A robot's hand turns about its forearm and bends at the wrist. This part links the two motions.

- Datum: where the forearm's axis crosses the wrist's bending axis. Heights count toward the elbow.
- Forearm: a fixed hollow column with a 20 mm journal from 29 to 44 mm, for bearings of 20 × 32 × 7. A step stops them above and a ring below. Finger cords come down its bore.
- Wrist: a block 33 mm wide swings between two 4 × 13 × 5 mm bearings on the bending axis.
- Turning: two 1 mm cords leave one fixed mouth 28.5 mm from the axis, at height 36, and pull opposite ways. Each pulls with up to 576 N, and the hand must turn with 12 N m through 160°. Counted from one end of the bending axis, anticlockwise as seen from the elbow, the mouth passes round the part from 64° to 224° on a left hand and from −96° to 64° on a right.
- A fixed ring, 48.6 mm inside, surrounds the part from 36 to 43 mm.
- Load: 8.2 kg, held 60 mm beyond the wrist in any direction.
- The same part serves left and right hands, whose cords are anchored on opposite sides.
- 200 a year.

Let the collar itself be the drum. At 48 mm it clears the fixed ring by 0.3 mm all round and gives 576 N × 24.5 mm = 14 N m, so no separate wheel is needed.

Two bearings of 7 mm fill its 15 mm height except for a 1 mm shoulder between them. That shoulder holds the fork both ways, against pull and push. The collar is milled from 7075-T6, and both seats are finished in one set-up so that they line up.

The cords enter through a 2.2 mm hole, 2 mm below their mouth, and end in a 3.4 mm stopper hole. This hole is centred at 20 mm radius, which leaves 2.3 mm of wall toward both bearing and rim. There are two such anchors, opposite each other, one for each hand. At the outer edges of the 2.2 mm holes the cords turn by 90° under up to 576 N, and sharp edges would chafe them through. These edges are therefore rounded to a radius of 1 mm.

The two ears are 5 mm thick, which is the width of their bearings, and stand 34 mm apart. Turning at 14 N m loads each with 360 N, 29 mm from its root: 360 × 29 / (5 × 18² / 6) = 39 MPa.

The part in FreeCAD (millimetres):

```python
"""Wrist fork. Its collar is the drum of the forearm's twist, with an anchor for either hand. Its shoulder lies between the two bearings.
z points toward the elbow. The origin lies 230 mm above the brief's datum, so the bending axis is at z = -230."""

import math
import FreeCAD as App
import Part
from FreeCAD import Vector

LEFT, RIGHT = 1, -1
SIDES = (LEFT, RIGHT)
FOREARM = 230
SNUG = 0.01  # interference of ball bearings


def polar(radius, angle, z=0):
    return Vector(radius * math.cos(math.radians(angle)), radius * math.sin(math.radians(angle)), z)


def boss(d, z0, z1, x=0, y=0):
    return Part.makeCylinder(d / 2, z1 - z0, Vector(x, y, z0))


BEARINGS = {"Wrist bearing": (20, 32, 7), "Gimbal bearing": (4, 13, 5)}
TENDON_HOLE = 2.2
FORK_TOP, FORK_END, FORK_D, FORK_WAY, FORK_EARS = -186, -201, 48, 28, (17, 22)
GUARD_END = -194
TWIST_ANCHORS, TWIST_TENDON_Z, STOPPER_HOLE, STOPPER_AT = {LEFT: 325, RIGHT: 145}, GUARD_END - 2, 3.4, 20  # in the fork's collar, where the twist never brings them to the cords' mouth
TWIST_EDGE_R = 1  # the cords turn by 90° over the outer edges of their holes
EAR_R = 9


def ear(x0, x1):
    """A fork ear from x0 to x1, round about the bending axis and straight up to the collar."""
    top_left, top_right = Vector(x0, -EAR_R, FORK_END), Vector(x0, EAR_R, FORK_END)
    low_left, low_right = Vector(x0, -EAR_R, -FOREARM), Vector(x0, EAR_R, -FOREARM)
    outline = Part.Wire([
        Part.LineSegment(top_left, low_left).toShape(),
        Part.Arc(low_left, Vector(x0, 0, -FOREARM - EAR_R), low_right).toShape(),
        Part.LineSegment(low_right, top_right).toShape(),
        Part.LineSegment(top_right, top_left).toShape(),
    ])
    return Part.Face(outline).extrude(Vector(x1 - x0, 0, 0))


_, seat, width = BEARINGS["Wrist bearing"]
part = boss(FORK_D, FORK_END, FORK_TOP)
part = part.multiFuse([ear(*sorted(s * x for x in FORK_EARS)) for s in SIDES]).removeSplitter()

for low in (FORK_END, FORK_TOP - width):
    part = part.cut(boss(seat - SNUG, low, low + width))
part = part.cut(boss(FORK_WAY, FORK_END, FORK_TOP))
for angle in TWIST_ANCHORS.values():
    stopper = polar(STOPPER_AT, angle)
    part = part.cut(boss(STOPPER_HOLE, FORK_END, FORK_TOP, stopper.x, stopper.y))
    part = part.cut(Part.makeCylinder(TENDON_HOLE / 2, FORK_D - STOPPER_AT, polar(STOPPER_AT, angle, TWIST_TENDON_Z), polar(1, angle)))
part = part.cut(Part.makeCylinder((BEARINGS["Gimbal bearing"][1] - SNUG) / 2, 2 * FORK_EARS[1],
                                  Vector(-FORK_EARS[1], 0, -FOREARM), Vector(1, 0, 0)))

# the mouths of the cords' holes in the rim
mouths = [e for e in part.Edges
          if abs(e.CenterOfMass.z - TWIST_TENDON_Z) < 0.5
          and math.hypot(e.CenterOfMass.x, e.CenterOfMass.y) > FORK_D / 2 - 0.5]
part = part.makeFillet(TWIST_EDGE_R, mouths)

result = part
Part.show(result)
```
